An air gripper has two parallel jaws and needs fingers to pick up oily round steel blanks, 25 mm across, 40 mm long and 0.15 kg.

Datum: the jaw's outer face is y = 0, with y away from the blank; x runs from the gripper's body to the tip.

- Jaw: 12 mm wide, ends at x = 16; M3 threads at x = 6 and 12.5.
- The gripper's centre plane lies at y = −16 when open; each jaw closes by up to 5 mm.
- Force: 32 N a jaw, 42 N at most.
- The blank lies across the fingers and must not slide out lengthwise at 4.4 N; friction 0.1.
- Both fingers alike; 2,000 a year.

Flat fingers would hold an oily blank with only 2 × 32 × 0.1 = 6.4 N and let it roll. A 120° vee locates it and raises the hold to 7.4 N, against 4.4 N needed.

The vee is centred at x = 30, so the blank's edge at 17.5 mm clears the jaw's end. Beyond the jaw, the finger steps 2.5 mm toward the blank. Without that step the jaws would have to close by 5.6 mm, more than their stroke; with it they grip after 3.1 mm. When open, the tips still clear the blank by 1 mm a side.

The profile is laser cut from 9.53 mm S355, which forms the vee in the same pass. The back is 7 mm thick, and 5.5 mm remains behind the vee. Two 3.4 mm holes are drilled edgewise for the jaw screws, and zinc plating guards against rust.

The model, in build123d:

```python
"""Finger. y = 0 lies on the jaw; the vee holds a round blank by its form."""

import math
from collections import namedtuple
from build123d import *

LEAD_IN = 0.5
PITCH = {2: 0.4, 2.5: 0.45, 3: 0.5, 4: 0.7, 5: 0.8, 6: 1, 8: 1.25, 10: 1.5, 12: 1.75}
CLEARANCE = {2: 2.4, 2.5: 2.9, 3: 3.4, 4: 4.5, 5: 5.5, 6: 6.6, 8: 9, 10: 11, 12: 12.3}
FINGER_SCREWS = [(6, 0), (12.5, 0)]
FINGER, FINGER_TIP, FINGER_VEE = (40, 7, 9.53), (18, 2.5), (30, 4, 120)  # length, back, plate; start, step; place, depth, angle
Cut = namedtuple("Cut", "note kind plane size depth spots above cored", defaults=(0, ((0, 0),), 0, 0))
Cut.__doc__ = """A machined feature, from above its plane to depth below it. size: a diameter or (length, width, corner); cored: the opening before the cut."""


def facing_y(y, x=0, z=0, way=1):
    return Plane((x, y, z), (1, 0, 0), (0, way, 0))


def turned(profile, plane=Plane.XY, mode=Mode.ADD):
    """Revolves (radius, height) points about the plane's normal; a third number rounds that corner."""
    with BuildSketch(Plane(plane.location * Plane.XZ.location)) as section:
        with BuildLine():
            Polyline([point[:2] for point in profile], close=True)
        make_face()
        for r, z, radius in (point for point in profile if len(point) == 3):
            fillet(section.vertices().sort_by_distance((r, z, 0))[0], radius)
    revolve(section.sketch, Axis(plane.origin, plane.z_dir), mode=mode)


def prism(size, start, end, spots=((0, 0),), plane=Plane.XY, mode=Mode.ADD):
    """Extrudes a circle of that diameter, or a rectangle (length, width, corner), at each spot."""
    with BuildSketch(plane.offset(start)) as outline:
        with Locations(*spots):
            if not isinstance(size, tuple):
                Circle(size / 2)
            elif size[2:] == (size[1] / 2,):
                SlotOverall(*size[:2])
            elif len(size) == 3:
                RectangleRounded(*size)
            else:
                Rectangle(*size)
    extrude(outline.sketch, end - start, dir=plane.z_dir, mode=mode)


def cutter(cut):
    """The metal that one machined feature takes away."""
    with BuildPart() as taken:
        if cut.kind == "track":
            width, radius, start, sweep = cut.size
            with BuildSketch(cut.plane):
                if sweep < 360:
                    SlotArc(Edge.make_circle(radius, start_angle=start, end_angle=start + sweep), width)
                else:
                    Circle(radius + width / 2)
                    Circle(radius - width / 2, mode=Mode.SUBTRACT)
            extrude(amount=-cut.depth, dir=cut.plane.z_dir)
        elif cut.kind in ("bore", "rough bore", "chamfer"):
            r = cut.size / 2
            turned([(0, 0), (r + LEAD_IN, 0), (r, -LEAD_IN), (r, -cut.depth), (0, -cut.depth)], cut.plane)
        else:
            prism(cut.size, cut.above, -cut.depth, cut.spots, cut.plane)
        if cut.kind in ("tap", "ream"):
            d, depth = pilot_hole(cut)
            prism(d, -cut.depth, -depth, cut.spots, cut.plane)
    return taken.part


def machine(cuts):
    if cuts:
        add([cutter(cut) for cut in cuts], mode=Mode.SUBTRACT)


def pilot_hole(cut):
    """Diameter and depth of the hole that is drilled for a tap or a reamer."""
    return (cut.size - PITCH[cut.size], cut.depth + 3 * PITCH[cut.size]) if cut.kind == "tap" else (round(cut.size - (0.2 if cut.size <= 13 else 0.5), 1), cut.depth + 1)


FINGER_HOLES = [Cut("jaw screws", "drill", facing_y(FINGER[1], 0, FINGER[2] / 2), CLEARANCE[3], FINGER[1], FINGER_SCREWS)]

(length, back, thickness), (tip, step), (vee, depth, angle) = FINGER, FINGER_TIP, FINGER_VEE
half = depth * math.tan(math.radians(angle / 2))
with BuildPart() as finger:
    with BuildSketch() as outline:
        Polygon((1, 0), (tip, 0), (tip, -step), (vee - half, -step), (vee, depth - step), (vee + half, -step), (length, -step), (length, back), (1, back), align=None)
        fillet(outline.vertices().group_by(Axis.Y)[-1], 2)
    extrude(amount=thickness)
    machine(FINGER_HOLES)

result = finger.part
```
